- Lid over the battery opening of a radio-controlled bait boat, taken off on the bank with wet fingers. 20,000 a year.
- Datum: middle of the opening, at the level of the surrounding deck. The lid lies in a recess 80.6 x 101.6 mm and 5.2 deep. A bay 17.6 mm wide at each side reaches 57.8 mm from the middle.
- Opening 66 x 87 mm, with keyways 10 mm wide running out to 53 mm at each side. A raised rim, 1.5 high and 1.4 wide, surrounds it all.
- A soft foam gasket 3 mm thick goes between lid and rim and is pressed in by 1 mm, with 30 N in all.
- Two latch stems, 5 mm across, stand 48 mm to each side. Each has a key 1.6 mm wide, reaching 3.6 mm from its axis, and must stop after a quarter turn. Open, their cams reach 11 mm inboard, 7.4 mm below the datum.
- A carrying bar above the rear edge means that the lid is drawn out forward, 8.5 degrees off square to the deck.
- Rain, splashes, sun.

The latches pull only at the middle of the long sides, 15 N each, yet the foam must be pressed at the far ends too. So the plate is 3 mm ABS, with two ribs 9 mm deep running lengthwise and a cross rib from ear to ear. The cross rib drops to 5.2 mm near the ears, where the open cams lie.

The plate is 79 x 100 mm. Its underside sits 1.7 mm below the deck, which puts the 3 mm foam 1 mm onto the rim. A lip 4.5 mm deep finds the opening. It has 0.3 mm of play at each side but 1 mm at each end, because the lid is drawn out forward.

Each ear has a stem hole with a quarter-circle pocket, whose ends stop the key, so the latch needs no extra stop. The ears run on to 62 mm and turn up at 25 degrees as finger grips. The parting line follows the underside and up the ears, so a plain two-part mould makes it.

The model, in CadQuery:

```python
"""Hatch."""

import math
import cadquery as cq

SIDES = (1, -1)  # port, starboard
HATCH_W = 79
HATCH_L = 100
HATCH_R = 7
HATCH_T = 3
HATCH_UNDER = -1.7
EAR_W, EAR_FLAT, EAR_CORNER, EAR_TIP, EAR_TIP_T, EAR_RISE = 16, 56, 3, 62, 2, 25
OPENING_W = 66
OPENING_L = 87
HATCH_LIP, HATCH_LIP_W, HATCH_LIP_L, HATCH_LIP_R = 4.5, OPENING_W - 0.6, OPENING_L - 2, 3.8
HATCH_RIB_T, HATCH_RIB_H, HATCH_RIB_X, EAR_RIB_H, EAR_RIB_X = 1.6, 9, 22, 5.2, 42.5
LATCH_X = 48
STEM_D = 5
STEM_KEY = 1.6
STEM_KEY_R = 3.6
CAM_REACH = 11

HATCH_TOP = HATCH_UNDER + HATCH_T


def rounded_rect(width, length, radius):
    return cq.Sketch().rect(width, length).vertices().fillet(radius)


def ear_tip(under, high):
    """The upturned end of the port ear, between two heights."""
    rise = math.tan(math.radians(EAR_RISE))
    return (
        cq.Workplane("XZ")
        .polyline([
            (EAR_FLAT - 4, under),
            (EAR_FLAT - 1, under),
            (EAR_TIP + 2, under + (EAR_TIP + 3 - EAR_FLAT) * rise),
            (EAR_TIP + 2, high + (EAR_TIP + 3 - EAR_FLAT) * rise),
            (EAR_FLAT - 1, high),
            (EAR_FLAT - 4, high),
        ])
        .close()
        .extrude(EAR_W, both=True)
    )


under = cq.Plane(origin=(0, 0, HATCH_UNDER))

tip = ear_tip(HATCH_TOP - EAR_TIP_T, HATCH_TOP)
hatch = (
    cq.Workplane("XY", origin=(0, 0, HATCH_UNDER - 1))
    .slot2D(2 * EAR_TIP, EAR_W)
    .extrude(10)
    .intersect(tip.union(tip.mirror("YZ")))
)
plate = cq.Workplane(under).placeSketch(rounded_rect(HATCH_W, HATCH_L, HATCH_R)).extrude(HATCH_T)
ears = cq.Workplane(under).placeSketch(rounded_rect(2 * EAR_FLAT, EAR_W, EAR_CORNER)).extrude(HATCH_T)
hatch = hatch.union(plate.union(ears))

# lip that finds the opening
lip = (
    cq.Workplane(under)
    .placeSketch(rounded_rect(HATCH_LIP_W, HATCH_LIP_L, HATCH_LIP_R))
    .extrude(-HATCH_LIP, taper=0.7)
)
lip_inside = (
    cq.Workplane(under)
    .placeSketch(rounded_rect(HATCH_LIP_W - 2 * HATCH_RIB_T, HATCH_LIP_L - 2 * HATCH_RIB_T, HATCH_LIP_R - HATCH_RIB_T))
    .extrude(-HATCH_LIP, taper=-0.7)
)
hatch = hatch.union(lip).cut(lip_inside)

# ribs that carry the latches' pull to the ends
for side in SIDES:
    hatch = hatch.union(
        cq.Workplane(under)
        .center(side * HATCH_RIB_X, 0)
        .rect(HATCH_RIB_T, HATCH_LIP_L - 2)
        .extrude(-HATCH_RIB_H, taper=0.7)
    )
for reach, high in ((LATCH_X - CAM_REACH - 1, HATCH_RIB_H), (EAR_RIB_X, EAR_RIB_H)):  # rib from ear to ear, lower where the open cams lie
    hatch = hatch.union(cq.Workplane(under).rect(2 * reach, HATCH_RIB_T).extrude(-high, taper=0.7))

# the stem's key meets the ends of this quadrant
key_stop = (
    cq.Workplane(under)
    .polyline([
        (STEM_KEY / 2 + 0.02, -STEM_KEY / 2 - 0.02),
        (STEM_KEY / 2 + 0.02, 5),
        (5, 5),
        (5, -5),
        (-5, -5),
        (-5, -STEM_KEY / 2 - 0.02),
    ])
    .close()
    .extrude(HATCH_T)
)
stem_hole = (
    cq.Workplane(under)
    .circle(STEM_KEY_R + 0.2)
    .extrude(HATCH_T)
    .cut(key_stop)
    .union(cq.Workplane(under).circle(STEM_D / 2 + 0.15).extrude(HATCH_T))
    .translate((LATCH_X, 0, 0))
)
hatch = hatch.cut(stem_hole).cut(stem_hole.rotate((0, 0, 0), (0, 0, 1), 180))

result = hatch
```
